In a robot arm's wrist, two servos sit in two of these parts, fixed together so that one output axis is square to the other. Measure from the underside of the servo's flange and the middle of its case. The case is 40 x 20 mm and hangs 26.5 mm below the flange, whose M4 holes lie on 49 x 10 mm. The output axis is 10 mm along the case from its middle; on that axis, behind the case, a pivot standoff with a 4.2 mm barrel is pressed in. One part's side carries the other's bottom, and the joint's centre on that side lies 8.85 mm below the flange. The arm's weight bends the wrist with up to 0.32 N m, and a servo stalls at 0.6 N m. The wrist needs 3,000 of them a year.

One shape has to do both jobs, so it carries the joint's holes on its back and on its floor. I fold it from 2 mm aluminium 5052-H32: a back, a floor, and two ears that take the servo's flange. Holes near the bends are drilled afterwards.

The ears stand 41 mm apart, 0.5 mm clear of the case at each end. Four M3 screws on 20 x 12 mm join the two parts. Their 2.4 mm heads lie beside the first servo, so the back's outer face is 15 mm from the case's middle, which leaves 3 mm inside. Thin nuts and screw ends lie under the second servo, so the floor is 31 mm below the flange, with 2.5 mm inside.

The ears are 8.5 mm wide. The arm's 0.32 N m, over the 49 mm between their holes, is only 6.5 N an ear, square to the sheet; 11 mm from the bend that gives about 13 MPa, well within the alloy. Slots 2 mm wide beside the ears free their bends from the back.

The part in build123d (millimetres):

```python
"""Wrist bracket. Holds a flanged servo: the ears' outer faces lie at y = 0, the floor under the servo at -y, the back's outer face at z = 0, and the middle of the case at x = 0, z = 15."""

from build123d import *

SHEET = 2  # also the inside radius of its bends
CLEAR = {2: 2.2, 2.5: 2.7, 3: 3.2, 4: 4.3}  # close clearance holes, by thread
HUB_HOLE = 8
SERVO_L = 40
SERVO_AXIS = 10
SERVO_MID = SERVO_AXIS - SERVO_L / 2
FLANGE_PITCH = 49
FLANGE_ACROSS = 10
WINDOW_PLAY = 1
SERVO_UP = 11.4
COLLAR_H = 1.5
SPLINE_H = 3.5
BLACK_HORN_WEB = 3
HORN_FACE = SERVO_UP + COLLAR_H + SPLINE_H + BLACK_HORN_WEB  # above the flange's underside
U_GAP = 52.5
BRACKET_L, BRACKET_H, BRACKET_DEPTH = 58, 31, 25.5  # over the ears; ears to floor; back to tips
BRACKET_WAIST, BRACKET_WING, BRACKET_TONGUE, BRACKET_RELIEF = 44, 23.5, 6, 2
BRACKET_GAP = SERVO_L + WINDOW_PLAY  # between the ears
BRACKET_AXIS = 15  # from the back's outer face to the servo's middle plane
WING_HOLE, WING_HOLES = 4, (8.5, 18.5)  # below the ears
BRACKET_WINDOWS = (12, 21)  # pitch, and distance below the ears
JOIN_PITCH = (20, 12)  # the four screws between the two brackets
ROLL_Y = 2  # the roll axis, behind the forearm's middle plane
WRIST_FLANGE_Y = HORN_FACE - U_GAP / 2
JOIN_DEPTH = ROLL_Y - WRIST_FLANGE_Y
PIVOT_POST_D = 4.2
PIN_PITCH = 2.54
FROM_FOOT = (Align.CENTER, Align.MIN)


def grid(dx, dy, x=0, y=0):
    return [(x + i * dx / 2, y + j * dy / 2) for i in (-1, 1) for j in (-1, 1)]


def row(count, x=0, y=0, pitch=PIN_PITCH):
    return [(x + (k - (count - 1) / 2) * pitch, y) for k in range(count)]


def channel(gap, height, sheet):
    """The section of a U, bent to an inside radius of one thickness."""
    with BuildSketch() as section:
        Rectangle(gap + 2 * sheet, height, align=FROM_FOOT)
        fillet(section.vertices().group_by(Axis.Y)[0], 2 * sheet)
        with Locations((0, sheet)):
            RectangleRounded(gap, 2 * height, sheet, align=FROM_FOOT, mode=Mode.SUBTRACT)
    return section.sketch


WING_HOLE_POINTS = [(s * FLANGE_PITCH / 2, -down) for s in (-1, 1) for down in WING_HOLES]
WINDOW_POINTS = row(2, 0, -BRACKET_WINDOWS[1], BRACKET_WINDOWS[0])
PIVOT_POINT = (-SERVO_MID, BRACKET_AXIS)

zone, ear_w = 2 * SHEET, (BRACKET_L - BRACKET_GAP) / 2
with BuildPart() as bracket:
    section = Plane.YZ * Pos(-BRACKET_H / 2, 0) * channel(BRACKET_H - zone, BRACKET_DEPTH, SHEET)
    extrude(section, amount=BRACKET_L / 2, both=True)
    with BuildSketch() as cuts:  # the gap between the ears, and the waist
        with Locations((0, 0)):
            RectangleRounded(BRACKET_GAP, 2 * (zone + BRACKET_RELIEF), BRACKET_RELIEF / 2 - 0.1)
        with Locations(*[(s * (BRACKET_WAIST + BRACKET_L) / 2, -BRACKET_WING - BRACKET_H / 2) for s in (-1, 1)]):
            RectangleRounded(BRACKET_L, BRACKET_H, 1)
    extrude(amount=BRACKET_DEPTH, mode=Mode.SUBTRACT)
    fillet(bracket.edges().filter_by(Axis.Y).group_by(Axis.Z)[-1], ear_w / 2 - 1)
    corners = bracket.edges().filter_by(Axis.Z).filter_by(lambda e: abs(abs(e.center().X) - BRACKET_L / 2) < 0.01 and e.center().Y < -zone)
    fillet(corners, 2)
    with BuildSketch():  # the tongue
        with Locations((0, BRACKET_TONGUE)):
            RectangleRounded(BRACKET_GAP - 2 * BRACKET_RELIEF, BRACKET_WING, 2, align=(Align.CENTER, Align.MAX))
    extrude(amount=SHEET)
    with BuildSketch():  # holes in the back
        with Locations(*grid(*JOIN_PITCH, 0, -JOIN_DEPTH)):
            Circle(CLEAR[3] / 2)
        with Locations(*WING_HOLE_POINTS):
            Circle(WING_HOLE / 2)
        with Locations((0, -JOIN_DEPTH), *WINDOW_POINTS):
            Circle(HUB_HOLE / 2)
    extrude(amount=SHEET, mode=Mode.SUBTRACT)
    with BuildSketch(Plane.XZ):  # in the ears
        with Locations(*grid(FLANGE_PITCH, FLANGE_ACROSS, 0, BRACKET_AXIS)):
            Circle(CLEAR[4] / 2)
    extrude(amount=SHEET, mode=Mode.SUBTRACT)
    with BuildSketch(Plane.XZ.offset(BRACKET_H)):  # in the floor: the joining screws, and the pivot's standoff
        with Locations(*grid(*JOIN_PITCH, 0, BRACKET_AXIS)):
            Circle(CLEAR[3] / 2)
        with Locations(PIVOT_POINT):
            Circle(PIVOT_POST_D / 2)
    extrude(amount=-SHEET, mode=Mode.SUBTRACT)

result = bracket.part
```
